The left side wall, seen from the door, of a control cabinet on a welding cart, 200 a year, 300 mm deep and 530 high, welded under the top plate and to the edge of the 6 mm floor, which lies inside it with its underside level with the wall's lower edge; posts beside it carry the load above. From its lower front corner, in mm, it takes two 22 mm panel switches (IEC 60947-5-1) at (90, 492) and (150, 492), M16 connectors at (80, 72), (115, 72), (150, 72) and (215, 497), and M5 screws for a pendant cradle at x = 125 and 265, heights 147 and 227. In front it frames a door opening that begins 40 mm in from its outer face. At the back, a cover's gasket lies from 30 to 54 mm in, with M5 threads at heights 35, 265 and 495, 40 mm in. A side panel needs M5 threads at heights 52 and 352, 14 mm in.

The wall carries switches and covers, not the load above, so 2 mm DC01 is enough. It is cut by laser and bent twice, and the top and bottom edges stay plain for welding to the plates.

The front flange is 40 mm and forms the door jamb. The rear one is 55 mm, so the cover's gasket, which ends 54 mm in, lies on it over its full width. Folding both from the same sheet saves separate frame strips and stiffens the long edges.

Switch holes are 22.3 mm to the standard. Connector holes are 16.4 for the M16 threads, and the cradle's are 5.5. Two millimetres is too thin to tap for M5, so the rear flange has five 7 mm holes for blind rivet nuts: three for the cover and two for the side panel. Both can then be taken off from outside.

CAD program (FreeCAD, mm):

```python
"""Far wall. The origin is the middle of its outer face: x runs to the rear, y up, z into the cabinet.
Switches, ports and cradle are listed by their distance from the cabinet's front and their height over the ground; the wall's lower edge is at 228."""

import math
import FreeCAD as App
import Part
from FreeCAD import Vector

CART_W = 680
TUBE = 40
RAIL_Z = 185  # underside of the frame
DECK_T = 3
DECK_Z = RAIL_Z + TUBE + DECK_T
RIVET_D = 7
PANEL_H = 404
PANEL_END_SCREWS, PANEL_END_IN = (-150, 150), 14
CAB_D, CAB_H, CAB_T = 300, 540, 2
TOP_T = 10
WALL_H = CAB_H - TOP_T
JAMB, BACK_RETURN = 40, 55
RESET_AT, RELEASE_AT = (90, 720), (150, 720)  # reset button and brake release key in the far wall
PENDANT_PORT, GUARD_PORT, DATA_PORT, ANTENNA_AT, PORT_D = (150, 300), (115, 300), (80, 300), (215, 725), 16  # in the far wall
CRADLE_AT = (195, 345)
CRADLE_SCREWS = (140, 80)
SWITCH_HOLE = 22.3
COVER_SCREWS = (600, 230)
METRIC = {3: (0.5, 3.4, 5.5, 2.5), 4: (0.7, 4.5, 7, 3), 5: (0.8, 5.5, 8.5, 4), 6: (1, 6.6, 10, 5), 8: (1.25, 9, 13, 6), 10: (1.5, 11, 16, 8)}


def clear(d):
    return METRIC[d][1]


def corners(w, h, at=(0, 0)):
    return [(at[0] + a * w / 2, at[1] + b * h / 2) for a in (-1, 1) for b in (-1, 1)]


def holes(shape, spots, d, z0, z1):
    return shape.cut([Part.makeCylinder(d / 2, z1 - z0, Vector(x, y, z0)) for x, y in spots])


def bores(shape, places, way, d, depth):
    """Holes that go in along way from each place."""
    return shape.cut([Part.makeCylinder(d / 2, depth, place, way) for place in places])


def pan(w, h, t, legs):
    """Sheet with its outer face on z = 0 and flanges, bent at a radius of one thickness, on its -x and +x edges."""
    def at(x, z):
        return Vector(x, -h / 2, z)

    def line(a, b):
        return Part.LineSegment(at(*a), at(*b)).toShape()

    def bend(side, r):
        x, s = side * (w / 2 - 2 * t), r * math.sqrt(0.5)
        return Part.Arc(at(x, 2 * t - r), at(x + side * s, 2 * t - s), at(x + side * r, 2 * t)).toShape()

    x = w / 2
    edges = [
        line((-x + 2 * t, 0), (x - 2 * t, 0)),
        bend(1, 2 * t),
        line((x, 2 * t), (x, legs[1])),
        line((x, legs[1]), (x - t, legs[1])),
        line((x - t, legs[1]), (x - t, 2 * t)),
        bend(1, t),
        line((x - 2 * t, t), (-x + 2 * t, t)),
        bend(-1, t),
        line((-x + t, 2 * t), (-x + t, legs[0])),
        line((-x + t, legs[0]), (-x, legs[0])),
        line((-x, legs[0]), (-x, 2 * t)),
        bend(-1, 2 * t),
    ]
    return Part.Face(Part.Wire(edges)).extrude(Vector(0, h, 0))


PANEL_SCREW_ZS = [DECK_Z + PANEL_H / 2 + v for v in PANEL_END_SCREWS]
WALL_Z = DECK_Z + WALL_H / 2
COVER_SPOTS = [(s * COVER_SCREWS[0] / 2, k * COVER_SCREWS[1]) for s in (-1, 1) for k in (-1, 0, 1)]
RETURN_NUTS = [(v, (CART_W - COVER_SCREWS[0]) / 2) for u, v in COVER_SPOTS if u > 0] + [(z - WALL_Z, PANEL_END_IN) for z in PANEL_SCREW_ZS]


def cabinet_wall(rear):
    """A side wall with its jamb and, at its rear = +x or -x edge, the return that takes cover and side panel."""
    sheet = pan(CAB_D, WALL_H, CAB_T, (JAMB, BACK_RETURN)[::rear])
    return bores(sheet, [Vector(rear * CAB_D / 2, v, z) for v, z in RETURN_NUTS], Vector(-rear, 0, 0), RIVET_D, CAB_T)


PORTS = (PENDANT_PORT, GUARD_PORT, DATA_PORT, ANTENNA_AT)
CRADLE_SPOTS = corners(*CRADLE_SCREWS, (0, 70))

cradle = [(CRADLE_AT[0] + u, CRADLE_AT[1] + v) for u, v in CRADLE_SPOTS]
wall = cabinet_wall(1)
for spots, d in (((RESET_AT, RELEASE_AT), SWITCH_HOLE), (PORTS, PORT_D + 0.4), (cradle, clear(5))):
    wall = holes(wall, [(x - CAB_D / 2, z - WALL_Z) for x, z in spots], d, 0, CAB_T)

result = wall
Part.show(result)
```
